Inside a robot's wrist, a short shaft takes the tool's rotation from a bevel wheel to a mitre gear. It lies along the tilt axis. Distances are in mm from the centre of the wrist, outward.

- Mitre gear: module 1.5, 20 teeth, face width 7, 12 bore, front at 11, hub end at 27, parallel key 4 x 4 x 10 centred at 19.
- Inner ball bearing: 15 x 24 x 5, from 27 to 32.
- Surrounding sleeve: 34 bore from 32 to 36.5; it turns independently.
- Bevel wheel: 17 bore, seat at 38 with a 0.46 shim, back at 43.5, eight M4 x 10 screws on a 25 circle.
- Outer ball bearing: 15 x 24 x 5, from 48 to 53. It sits in a cap that is fitted last and blind.
- Torque 12 Nm peak, reversing; in grease.
- Yearly need: 1,000.

This shaft is round and stepped, so it is turned from 42CrMo4 bar and its seats are ground.

The weakest place is the keyed end. The keyway leaves a 9.5 mm core in the 12 mm seat, and 12 Nm twists that core at 71 MPa. The mitre gear overhangs its bearing, so its tooth force bends the shaft as well. 12 Nm at the teeth's mean radius of 12.5 mm is 960 N. At the keyway's outer end, 11.5 mm from the middle of the teeth, that makes 11 Nm, or 131 MPa in the core. Twist and bending together count as √(131² + 3 × 71²) = 180 MPa. The bar must be quenched and tempered: 42CrMo4 then bears about 480 MPa reversing, and about half of that beside a keyway, so it takes the peak with a third to spare. The mitre gear is also a press fit, so the key does not work loose.

A 33 mm flange, 5 mm thick, carries the bevel wheel and turns inside the 34 mm sleeve with 0.5 mm to spare all round. It is tapped right through for the eight M4 screws, which reach 4.5 mm into it. A 17 mm spigot centres the wheel.

The inner bearing is a tight fit against a small 17.5 mm collar. The outer seat is 0.01 mm under size, so the bearing in the cap slides on blind and can float.

The model, in FreeCAD:

```python
"""Cross shaft."""

import math
import FreeCAD as App
import Part
from FreeCAD import Vector

K5 = 0.007
CLOSE = 0.01
HUB_PRESS = 0.025
B6802 = (15, 24, 5)


def polar(radius, angle):
    return radius * math.cos(math.radians(angle)), radius * math.sin(math.radians(angle))


def circle(diameter, count, start=0):
    return [polar(diameter / 2, start + 360 * k / count) for k in range(count)]


BEVEL_SEAT = 38
BEVEL_BORE = 17
BEVEL_HUB = 33
BEVEL_SCREWS = circle(25, 8, 22.5)
CAP_BEARING_AT = 48
CROSS_BEARING_AT = 27
KEY_SIZE, KEY_LENGTH, KEY_AT, KEY_FLOOR, KEY_ROOF = 4, 10, 19, 3.5, 7.8  # DIN 6885
MITRE_BORE = 12
MITRE_FRONT = 11
SMALL_COLLAR = 17.5


def half_section(*points):
    """A profile (radius, z) to revolve about Z."""
    corners = [Vector(r, 0, z) for r, z in points]
    return Part.Face(Part.makePolygon(corners + corners[:1]))


def stepped(start, *steps, edge):
    """The profile of a turned piece: (diameter, up to z) from start; outer corners are chamfered."""
    rows = [(0, start), *steps, (0, steps[-1][1])]
    points = [(0, start)]
    for (before, bottom), (d, top), (after, _) in zip(rows, rows[1:], rows[2:]):
        r = d / 2
        points += [(r - edge, bottom), (r, bottom + edge)] if d > before else [(r, bottom)]
        points += [(r, top - edge), (r - edge, top)] if d > after else [(r, top)]
    points.append((0, steps[-1][1]))
    return half_section(*points)


def holes(points, start, diameter, end):
    return [Part.makeCylinder(diameter / 2, start - end, Vector(x, y, end)) for x, y in points]


CROSS_FLANGE_AT = CROSS_BEARING_AT + B6802[2] + 1


def key_outline():
    r = KEY_SIZE / 2
    low = KEY_AT - (KEY_LENGTH - KEY_SIZE) / 2
    high = KEY_AT + (KEY_LENGTH - KEY_SIZE) / 2

    def at(y, z):
        return Vector(KEY_FLOOR, y, z)

    return Part.Face(Part.Wire([
        Part.Arc(at(-r, low), at(0, low - r), at(r, low)).toShape(),
        Part.LineSegment(at(r, low), at(r, high)).toShape(),
        Part.Arc(at(r, high), at(0, high + r), at(-r, high)).toShape(),
        Part.LineSegment(at(-r, high), at(-r, low)).toShape(),
    ]))


profile = stepped(MITRE_FRONT, (MITRE_BORE + HUB_PRESS, CROSS_BEARING_AT), (B6802[0] + K5, CROSS_BEARING_AT + B6802[2]), (SMALL_COLLAR, CROSS_FLANGE_AT), (BEVEL_HUB, BEVEL_SEAT),
                  (BEVEL_BORE - CLOSE, CAP_BEARING_AT), (B6802[0] - CLOSE, CAP_BEARING_AT + B6802[2]), edge=0.3)
part = profile.revolve(Vector(0, 0, 0), Vector(0, 0, 1), 360)
part = part.cut(holes(BEVEL_SCREWS, BEVEL_SEAT, 4, CROSS_FLANGE_AT))
part = part.cut(key_outline().extrude(Vector(KEY_ROOF - KEY_FLOOR, 0, 0)))

result = part.removeSplitter()
Part.show(result)
```
